A track tensioner pushes against this piece inside a welded frame. At worst, when a stone is caught in the track, it pushes with 16.5 kN along its axis.

Take that axis as the datum. The frame's walls stand 54 mm to either side and its roof is 44 mm above, all welded faces. One upper corner of the frame has an inside bend radius of 14, on the left in one frame and on the right in the other. A roller turns below, so stay within 45 mm under the axis.

The tensioner's rod ends in a spigot, Ø20 and 15 long, behind a flat shoulder of Ø36. The spigot has a 6 mm cross hole, 7.5 mm from the shoulder. An M8 dog-point screw must enter it from below, to stop the rod from turning and from coming out. The yearly need is 400.

This is a plate in bending between two walls. As a simple strip it sees 16.5 kN × 108 / 4 = 446 N m. I make it 15 mm thick and 72 high, from the roof to 28 below the axis. At the middle, less the spigot's hole and the tapped one, that gives about 245 MPa, within S355's 355. Ten millimetres would give over 500. The weld along the roof helps further and isn't counted.

Fifteen is also the spigot's length, so the M8 hole in the middle of the lower edge meets the cross hole. It is tapped after welding.

The spigot's hole is 20.5, which lets the rod slide in while the shoulder takes the load. Both upper corners are cut off by 14 × 14, so the plate clears the bend on either hand and one laser-cut piece does for both frames.

The part in build123d (millimetres):

```python
"""Bulkhead."""

from build123d import *

WALL, BEND_R = 6, 14
FRAME_W = 120
FRAME_TOP = 230
INSIDE = FRAME_W / 2 - WALL
TENSION_Z = 180
ROD_SPIGOT = (20, 15)
BULKHEAD_T, BULKHEAD_BOTTOM, BULKHEAD_HOLE = ROD_SPIGOT[1], 152, ROD_SPIGOT[0] + 0.5


def both_sides(half):
    """A closed outline from its half at positive first coordinates."""
    return half + [(-a, b) for a, b in reversed(half) if a]


with BuildPart() as plate:
    with BuildSketch() as outline:
        Polygon(*both_sides([(INSIDE, BULKHEAD_BOTTOM - TENSION_Z), (INSIDE, FRAME_TOP - WALL - TENSION_Z)]), align=None)
        chamfer(outline.vertices().group_by(Axis.Y)[-1], BEND_R)
        Circle(BULKHEAD_HOLE / 2, mode=Mode.SUBTRACT)
    extrude(amount=BULKHEAD_T)
    with BuildSketch(Plane.XZ), Locations((0, BULKHEAD_T / 2)):  # for the rod's set screw, from below
        Circle(8 / 2)
    extrude(amount=TENSION_Z - BULKHEAD_BOTTOM, mode=Mode.SUBTRACT)

result = plate.part
```
